We need the fixed half of an end stop for a robot's turning base, 400 a year. The joint must swing freely to ±170° and be stopped just beyond.

Heights are from the bed, radii from the turning axis. The base has an upright pocket 30.1 wide and 73.1 high, with R5.5 corners. It starts at height 205; its floor is flat, at radius 135. Two M8 threads lie on its centreline at heights 214 and 236, 14 deep. The base's outside is at about radius 147.

The turning link starts at height 292 and radius 148. Its lug, 20 wide, sweeps past between radii 148 and 176. On each side, the stop must carry a urethane pad 20 high, 17 wide and 4 thick, centred at height 300. Drive torque peaks at 755 N m. A full-speed crash may damage the stop, but not the base.

This is the piece meant to suffer, so it is separate, cheap and ductile: S235 flat bar, milled in two set-ups and zinc plated.

A 30 × 73 × 16 mm foot fills the pocket, whose sides take the side load. Two M8 screws only hold it in. Above the foot stands a horn 18 mm wide and 17 mm thick, up to height 312. Its inner face lies at radius 152, 4 mm clear of the turning link, and its outer face at 169, within the lug's sweep.

Taken at the pads' middle, radius 160.5, the lug presses with 755 / 0.1605 = 4.7 kN, centred 23 mm above the foot. The horn's bending stress is 4,700 × 23 / (17 × 18² / 6) = 118 MPa, about half of yield. At full speed it may bend, and is then replaced from outside. With 4 mm pads on both sides, first touch comes at 171.1°.

The part in OpenSCAD (millimetres):

```openscad
// Stop block, drawn lying down: x runs up from height 205, and z outward from the pocket's floor at radius 135. The horn stands clear of the base and of all the turning link but its lug.

$fn = 96;
eps = 0.01;

CLEAR_8 = 9;
STOP_W = 18;
STOP_T = 34;
STOP_Z = [205, 312];
STOP_FOOT = [73, 30, 16];
STOP_CORNER = 6;
STOP_BOLTS_Z = [214, 236];
STOP_HORN_Z = 245;
STOP_HORN_T = 17;

STOP_L = STOP_Z[1] - STOP_Z[0];
STOP_HORN = STOP_HORN_Z - STOP_Z[0];

module slab(w, h, r, at = [0, 0]) {
    translate(at)
        offset(r = r) offset(delta = -r)
            square([w, h], center = true);
}

module stop_holes() {
    for (z = STOP_BOLTS_Z)
        translate([z - STOP_Z[0], 0, -eps])
            cylinder(d = CLEAR_8, h = STOP_FOOT[2] + 2 * eps);
}

module stop_horn() {
    difference() {
        translate([0, 0, STOP_FOOT[2]])
            linear_extrude(STOP_T - STOP_FOOT[2])
                slab(STOP_L - STOP_HORN, STOP_W, 2, at = [(STOP_L + STOP_HORN) / 2, 0]);
        translate([STOP_FOOT[0], -STOP_W, 0])
            cube([STOP_L, 2 * STOP_W, STOP_T - STOP_HORN_T]);
    }
}

module stop_foot() {
    linear_extrude(STOP_FOOT[2])
        slab(STOP_FOOT[0], STOP_FOOT[1], STOP_CORNER, at = [STOP_FOOT[0] / 2, 0]);
}

difference() {
    union() {
        stop_foot();
        stop_horn();
    }
    stop_holes();
}
```
